Behind a drone's battery, a sprung pawl slides out sideways and keeps the pack in. This part guides the pawl. Datum: the tray's side wall at the battery's rear face, on the tray's floor; x away from the battery, y rearward, z up.
- The pawl's body is 28 mm long inside, 16 mm wide from y = 0 to 16, and 17.8 mm high; the upright edges of its inner end are rounded to 3.5 mm. It stands out 13 mm and must draw back fully.
- Its thumb post, 8 x 11 mm with 3.5 mm corners, rises through the top at x = 18 to 26, y = 2.5 to 13.5.
- A 6 mm spring pushes it from behind, at y = 7, z = 9. It is 30 mm long with the pawl out, and 15 mm of it sits in the pawl.
- The battery pushes the pawl rearward with up to 85 N.
- The floor is 2 mm sheet; M4 x 10 screws come from below.
- Room: 50 mm in x, to a leg.
- The battery enters from the rear and may strike this part.
- Grit and water; 400 a year.

The pawl must not tilt or jam, so it gets a close way over its whole stroke. I mill that from 6061-T6 bar; 400 a year do not pay for a die.

The block is 46 x 31 x 21 mm. The way is cut from below, 16.4 mm wide, 18 mm high and 41 mm deep, which is the pawl's 28 mm plus its 13 mm stroke. The tray's floor closes it, so no separate lid is needed.

The battery pushes rearward, so the rear wall is the thick one. It is 11.8 mm, with two M4 threads 12 mm deep, while the front wall is 2.8 mm.

A 12 mm slot in the 3 mm roof lets the thumb post travel, and its near end stops the pawl on the way out. The spring stands in a hole 2 mm deep in the 5 mm end wall. The rear corner toward the battery is bevelled to lead the case in.

With the pawl out, 11.5 mm of the slot lies open behind the pawl's body, and grit falls in. If the floor and the end wall shut the pocket below, what packs there would be lost from the 13 mm stroke, and the pawl would no longer draw back fully. So the end wall has an opening at the floor, as wide as the way (16.4 mm) and 4 mm high, through which the pawl pushes the grit out and water drains. A narrower one would leave corners at the floor for grit to pack in. It is milled from below with the way, and leaves 1.75 mm under the spring's hole.

The part in CadQuery (millimetres):

```python
"""Latch housing. Here x runs toward the battery, so the brief's x has a minus sign; y and z are the brief's."""

import cadquery as cq

PAWL_W, PAWL_H, PAWL_L, PAWL_TRAVEL, PAWL_PLAY = 16, 18, 28, 13, 0.2  # the latch
THUMB_X = -22
THUMB_L = 8
THUMB_W = 11
LATCH_L = 46
LATCH_FRONT = -3
LATCH_REAR = 28
LATCH_H = 21
LATCH_SCREWS = ((-9, 22), (-39, 22))
LATCH_TAP = 12
LATCH_OUTLET = 4  # height of the opening under the end wall
SPRING_HOLE = 6.5
SPRING_SEAT = 2
SPRING_AT = (7, 9)


def rounded(corners, height):
    """A prism from (x, y, corner radius) rows."""
    body = cq.Workplane("XY").polyline([c[:2] for c in corners]).close().extrude(height)
    for x, y, r in corners:
        if r:
            body = body.edges(cq.selectors.NearestToPointSelector((x, y, height / 2))).fillet(r)
    return body


LATCH_BACK = -PAWL_L - PAWL_TRAVEL


def latch_outline():
    """Its rear corner is bevelled to lead the battery in."""
    return rounded(
        [(0, LATCH_FRONT, 1), (0, LATCH_REAR - 9, 3), (-5, LATCH_REAR, 1), (-LATCH_L, LATCH_REAR, 4), (-LATCH_L, LATCH_FRONT, 4)],
        LATCH_H,
    )


def pawl_way():
    out, side = 10, PAWL_W + PAWL_PLAY
    return rounded(
        [(out, -PAWL_PLAY, 0), (out, side, 0), (LATCH_BACK, side, 3.2), (LATCH_BACK, -PAWL_PLAY, 3.2)],
        PAWL_H,
    )


def thumb_way():
    """The slot in the housing's roof; its near end stops the pawl's way out."""
    length = THUMB_L + PAWL_TRAVEL + 0.5
    return (
        cq.Workplane("XY")
        .center(THUMB_X + THUMB_L / 2 - length / 2, PAWL_W / 2)
        .rect(length, THUMB_W + 1)
        .extrude(LATCH_H)
        .edges("|Z")
        .fillet(3.2)
    )


housing = latch_outline().cut(pawl_way()).cut(thumb_way())

# the pawl pushes grit out under the end wall, over the way's full width
outlet = cq.Workplane("XY", origin=(LATCH_BACK, PAWL_W / 2, 0)).box(
    2 * LATCH_L, PAWL_W + 2 * PAWL_PLAY, LATCH_OUTLET, centered=(True, True, False)
)
spring_seat = cq.Workplane("YZ", origin=(LATCH_BACK, *SPRING_AT)).circle(SPRING_HOLE / 2).extrude(-SPRING_SEAT)
screws = cq.Workplane("XY").pushPoints(LATCH_SCREWS).circle(2).extrude(LATCH_TAP)

result = housing.cut(outlet).cut(spring_seat).cut(screws)
```
